- Job: the rocking shoe of a lathe's foot brake. It presses a lining on a drum on the motor shaft and must brake equally in both directions.
- Datum: the shoe's pivot, a fixed pin of 19.95 mm.
- Drum: 160 mm diameter, 28 mm wide, centre 85 mm behind and 80 mm above the pivot.
- Lining: bought strip, 20 wide, 5 thick, 101 long, friction 0.35.
- Pedal nose: a fixed round tip of 8 mm radius. At rest its top is 112 mm in front of the pivot and 35 mm above it. It rises 3.4 mm and pushes up with 1,060 N at most.
- Wanted: at least 35 N m on the drum, and release without a spring of its own.
- Dry, dusty room inside a machine base; 300 a year.

The lining has to meet the drum at its front, almost straight above the pivot. Friction there runs almost straight through the pin, so it hardly pulls the shoe in or throws it off, and the two directions brake within about a tenth of each other.

The nose works at 112 mm from the pin: 1,060 x 0.112 = 119 N m. The lining spans 70 degrees and swings about the pin, so it presses hardest at its top and counts as a long shoe. Seen from the drum's centre, 117 mm from the pin, it lies 10 to 80 degrees off the pin; over that arc the integrals of sin², sin and sin x cos are 0.611, 0.811 and 0.470. The pressure's moment about the pin then goes with 117 x 0.611 = 71.5 and the friction's with 0.35 x (80 x 0.811 - 117 x 0.470) = 3.5. The drum gets 119 x 0.35 x 80 x 0.811 / (71.5 ± 3.5) = 36 N m one way and 40 N m the other. Both pass the 35 wanted, the weaker by only 1 N m.

Equal they are not, so the brake as drawn misses that need. The lining must lose 19 mm at its top, which leaves 82; the plate stays as it is. The lining then lies 10 to 67 degrees off the pin, and the integrals are 0.403, 0.594 and 0.409. The friction's part falls to 0.35 x (80 x 0.594 - 117 x 0.409) = -0.1 beside the pressure's 117 x 0.403 = 47.2, and the drum gets 119 x 0.35 x 80 x 0.594 / 47.2 = 42 N m both ways. The lining's top then presses a third harder, with 42,000 x sin 67° / (0.35 x 20 x 80² x 0.594) = 1.5 N/mm², and the strip must be of a grade that bears this.

The flat lever is cut from 20 mm S235 plate, as wide as the lining, and the 20 mm bore is reamed. The lining is glued to an arc of 170 mm diameter, placed for the applied position. The shoe turns about 1.8 degrees to get there, which leaves some 2.5 mm of air at the lining's middle at rest, 3.5 mm at its top and 0.6 mm at its foot. Most of the plate lies in front of the pin, so its weight opens the brake.

The tail is 14 mm deep at its tip and about 30 mm deep 56 mm further in: 1,060 x 56 / 3,060 mm³ = 19 N/mm².

The model, in FreeCAD:

```python
"""Brake shoe."""

import math
import FreeCAD as App
import Part
from FreeCAD import Vector

RIGHT = Vector(1, 0, 0)


def polar(radius, angle, centre=(0, 0)):
    return centre[0] + radius * math.cos(math.radians(angle)), centre[1] + radius * math.sin(math.radians(angle))


def heading(a, b):
    return math.degrees(math.atan2(b[1] - a[1], b[0] - a[0]))


def about(middle, size):
    return middle - size / 2, middle + size / 2


def less(a, b):
    return a[0] - b[0], a[1] - b[1]


def size(span):
    return span[1] - span[0]


PEDAL_AXIS = (-170, 155)
PEDAL_SWING = 6
BRAKE_X, DRUM_D, SHOE_ANGLE, LINING = (101, 121), 160, (145, 215), 5
SHOE_PIVOT, BRAKE_NOSE, BRAKE_NOSE_R = (-25, 128), 33, 8  # the pivot lies almost on the line of the friction, so it brakes nearly alike both ways
MOTOR_AXIS = (60, 208)


def outline(x, points):
    """A polygon; a third number rounds that corner."""
    corners = [Vector(x, p[0], p[1]) for p in points]
    starts, ends, arcs = [], [], []
    for i, p in enumerate(points):
        corner = corners[i]
        start = end = corner
        if len(p) == 3:
            radius = p[2]
            back = (corners[i - 1] - corner).normalize()
            ahead = (corners[(i + 1) % len(corners)] - corner).normalize()
            half = back.getAngle(ahead) / 2
            start = corner + back * (radius / math.tan(half))
            end = corner + ahead * (radius / math.tan(half))
            middle = corner + (back + ahead).normalize() * (radius / math.sin(half) - radius)
            arcs.append(Part.Arc(start, middle, end).toShape())
        else:
            arcs.append(None)
        starts.append(start)
        ends.append(end)
    edges = []
    for i, arc in enumerate(arcs):
        if arc:
            edges.append(arc)
        edges.append(Part.LineSegment(ends[i], starts[(i + 1) % len(starts)]).toShape())
    return Part.Face(Part.Wire(edges))


def prism(span, points):
    return outline(span[0], points).extrude(RIGHT * size(span))


def boss(span, spot, d):
    return Part.makeCylinder(d / 2, size(span), Vector(span[0], spot[0], spot[1]), RIGHT)


AXIS = (0, 0)


def shoe_swing():
    """How far the pedal's nose turns the shoe."""
    nose, rise = polar(BRAKE_NOSE, PEDAL_SWING, PEDAL_AXIS), PEDAL_AXIS[1] - SHOE_PIVOT[1]
    return math.degrees(math.acos(rise / math.dist(SHOE_PIVOT, nose))) + 90 - heading(SHOE_PIVOT, nose)


def shoe_centre():
    """The drum's centre as the applied shoe sees it, from its pivot."""
    return polar(math.dist(SHOE_PIVOT, MOTOR_AXIS), heading(SHOE_PIVOT, MOTOR_AXIS) + shoe_swing())


xs, (nose, under) = about(0, size(BRAKE_X)), less((PEDAL_AXIS[0] + BRAKE_NOSE, PEDAL_AXIS[1] + BRAKE_NOSE_R), SHOE_PIVOT)
upper, lower = (polar(DRUM_D / 2, a, shoe_centre()) for a in SHOE_ANGLE)
shoe = prism(xs, [(nose - 7, under), (nose - 7, under + 14), (-30, 72, 20), (-22, 118, 30), polar(DRUM_D / 2 + 20, SHOE_ANGLE[0], shoe_centre()), upper, lower, (14, 0), (-12, -10), (-56, under, 20)])
shoe = shoe.fuse(boss(xs, AXIS, 42)).removeSplitter()
shoe = shoe.cut(boss(xs, shoe_centre(), DRUM_D + 2 * LINING))
shoe = shoe.cut(boss(xs, AXIS, 20))

result = shoe.removeSplitter()
Part.show(result)
```
